The last layer on a 300 mm practice wafer protects its aluminium circuits, 8 µm high, and shows an eight-core processor's blocks. Datum: wafer centre, notch at -y; mm.

- Fields step 21.5 in x, 31.4 in y; middle die at (0, 1.7).
- From die centre, saw lines: x ±10.75, y ±13.5 and 17.9. Blade 0.04, error ±0.05.
- Die pads, 0.41 × 1.26: x -7.2 to 4.0 every 1.6, y ±12.4. Needle marks: 0.07 × 0.15, plus 0.04 drift.
- Test lines, bare, with 0.3 square end pads. Centre x/y/overall length from (0, 15.7):
  - along x: -5.4/1.5/9.5, -5.4/0.6/9.5, 3.7/1/4.9, 8.4/1/3.5, -3/-0.9/2.9, 1.7/-0.9/5.3, 7.8/-0.4/4.7, 7.8/-1.4/4.7
  - along y: 0.3/1/1.3, -9.4/-0.9/1.5, -7.6/-0.9/1.5, -5.8/-0.9/1.5
- Core pairs centre on y ±6.2.
- Outer 1.5 bare.
- Mean thickness 7 to 9 µm, balancing the back's epoxy.
- -40 to 125 °C; water, brief oxygen plasma.
- 20,000 yearly.

Balance with the back calls for the same resin, so the coat is epoxy. A photosensitive grade is poured on, spread by spinning, exposed through a mask and developed, which opens every window at once. It bonds as it cures.

At 10 µm it stands 2 µm above the aluminium. Its openings leave 77% cover, so the mean is 7.7 µm.

Pad windows are 0.25 × 1.1 mm. They take the needle mark with its drift, and leave 0.08 mm of coat lapping the pad's edges. Each test window runs 0.15 mm past its line's ends, so both end pads lie fully open.

Lanes are 0.25 mm wide, which keeps the blade 0.055 mm from the coat at its worst error. Ties 0.5 mm square remain where lanes cross, and the blade has to cut them.

Thirty windows a die, 0.4 mm wide or more, draw the bus and the cores' memories. Fields repeat out to 148 mm radius and are cut off there, which leaves 2 mm bare.

The model, in CadQuery:

```python
"""Top coat."""

import cadquery as cq
from math import hypot

DIAMETER = 300
THICKNESS = 0.775  # SEMI M1
EDGE_RING = 2  # bare, for grippers and shelves
TOP_COAT = 0.01  # on 77% of the fields
PITCH_X, PITCH_Y = 21.5, 31.4
COLUMNS, ROWS = 15, 11
MAP_SHIFT = 1.7  # of the middle die, away from the notch
DIE_LENGTH = 27
LANE = 0.25  # free of metal and top coat, for the saw
TIE = 0.5  # of top coat, left where lanes cross
PAD = (0.25, 1.1)  # window of a die's pad
PAD_PAIRS, PAD_PITCH = 4, 1.6  # at each end of a die; a line joins each pair
PAD_ROW = (-1.6, 12.4)  # middle of a row
QUARTER_Y = 6.2  # from the middle of a die to the middle of a pair of cores
CACHE = (2, 0, 1.2, 3.2)  # from the middle of the pair; the two cores share it
CORE = [(5.8, 0.5, 5.3, 0.6), (2.2, 4.6, 1.2, 1.6), (3.7, 3.2, 0.4, 3.8)]  # memory of one core; the other mirrors it
BUS = (6.3, 0, 5.6, 0.4)  # from the middle of a die, to each side
TESTS = [(-5.4, 1.5, 9.8, 0.5), (-5.4, 0.6, 9.8, 0.6),  # from the middle of a strip; upper row
         (0.3, 1, 1, 1.6), (3.7, 1, 5.2, 1.6), (8.4, 1, 3.8, 1.6),
         (-9.4, -0.9, 1.8, 1.8), (-7.6, -0.9, 1.2, 1.8), (-5.8, -0.9, 1.8, 1.8),  # lower row
         (-3, -0.9, 3.2, 1.8), (1.7, -0.9, 5.6, 1.8), (7.8, -0.4, 5, 0.7), (7.8, -1.4, 5, 0.8)]
RADIUS = DIAMETER / 2
RING_RADIUS = RADIUS - EDGE_RING
STRIP_Y = PITCH_Y / 2
QUARTER = {(x, QUARTER_Y + side * y, *size) for x, y, *size in [CACHE, *CORE] for side in (-1, 1)}
FIELDS = [(PITCH_X * (i - (COLUMNS - 1) / 2), PITCH_Y * (j - (ROWS - 1) / 2) + MAP_SHIFT)
          for i in range(COLUMNS) for j in range(ROWS)]
PAIRS = [(PAD_ROW[0] + 2 * PAD_PITCH * (i - (PAD_PAIRS - 1) / 2), side * PAD_ROW[1])
         for i in range(PAD_PAIRS) for side in (-1, 1)]


def field_coat():
    """The top coat of one field, out to the middle of its lanes."""
    coat = cq.Sketch().push([(0, (PITCH_Y - DIE_LENGTH) / 2)]).rect(PITCH_X, PITCH_Y).reset()
    # Die and strip, each inside its lanes and with a tie at each corner
    for y, length in ((0, DIE_LENGTH), (STRIP_Y, PITCH_Y - DIE_LENGTH)):
        coat.push([(-PITCH_X / 2, y), (PITCH_X / 2, y)]).rect(LANE, length - TIE, mode="s").reset()
        coat.push([(0, y - length / 2), (0, y + length / 2)]).rect(PITCH_X - TIE, LANE, mode="s").reset()
    # Pads
    pads = [(x + side * PAD_PITCH / 2, y) for x, y in PAIRS for side in (-1, 1)]
    coat.push(pads).rect(*PAD, mode="s").reset()
    # Blocks of the die, mirrored both ways
    for x, y, *size in [BUS, *QUARTER]:
        coat.rarray(2 * x, 2 * y, 2, 2).rect(*size, mode="s").reset()
    # Test structures
    for x, y, *size in TESTS:
        coat.push([(x, STRIP_Y + y)]).rect(*size, mode="s").reset()
    return coat


def make_top_coat():
    """Fields stepped all over the front, and cut off at the edge ring."""
    field = cq.Workplane("XY").placeSketch(field_coat()).extrude(TOP_COAT).solids().val()
    disc = cq.Workplane("XY").cylinder(THICKNESS, RING_RADIUS).val()
    corners = [(v.X, v.Y) for v in field.Vertices()]
    fields = []
    for x, y in FIELDS:
        radii = [hypot(x + u, y + v) for u, v in corners]
        if min(radii) < RING_RADIUS:
            copy = field.moved(cq.Location((x, y, 0)))
            fields += [copy] if max(radii) < RING_RADIUS else copy.intersect(disc).Solids()
    # each field keeps its own faces
    return cq.Workplane(obj=fields[0].fuse(*fields[1:], glue=True))


result = make_top_coat()
```
